A robot's pedestal has two parallel steel sides, 8 mm thick and 114 mm apart. It twists when the arms brake, unless the space between the sides is closed. This job is the plate that closes the longer sloping edge.

Take x along the robot's beam and z up from the foot's underside. The edge runs from x = 556, z = 20, on top of the foot, to x = 1,020, z = 330. Your outer face should lie flush with it. The beam passes overhead with its underside at z = 330.5 and must not be touched. A seat plate between the sides ends at x = 974, with its underside at z = 311.5; stay clear of it too. A second plate closes the opposite edge, 288 mm away at the foot.

Braking together, the arms push crosswise with up to 680 N, as far as 1.3 m along the beam from the middle of the pedestal's foot. The twisting moment is thus about 0.9 kN m, reversing every cycle. The pedestal stands in oil mist. Yearly need: 200.

A flat rectangle is enough: 545 × 114 × 8 mm, laser-cut from S235 so that it welds readily to the sides, and painted with them. Its width fills the gap, and its long edges are welded to both sides to make a closed box.

The shear is small. Taking the box as 122 × 280 mm, 900/(2 × 0.122 × 0.28) is about 13 kN per metre, or 1.6 MPa in 8 mm plate. That thickness matches the sides and stays flatter under the weld heat than thin sheet.

The sloping edge is 558 mm long, but I stop the plate 13 mm short. Its square upper end then has its highest corner at z = 329.4, about 1 mm below the beam. Square ends avoid bevelling. At the bottom only the outer edge meets the foot, which is acceptable because the side welds carry the shear.

The part in CadQuery (millimetres):

```python
"""Knee web, drawn flat: x runs up the slope from the plate's lower end, y = 0 is midway between the sides, and z = 0 is the outer face, with z pointing into the box."""

import cadquery as cq

PEDESTAL_Y = (25, 155)
PEDESTAL_T = 8

WEB_W = PEDESTAL_Y[1] - PEDESTAL_Y[0] - 2 * PEDESTAL_T

result = cq.Workplane("XY").box(545, WEB_W, PEDESTAL_T, centered=(False, True, False))
```
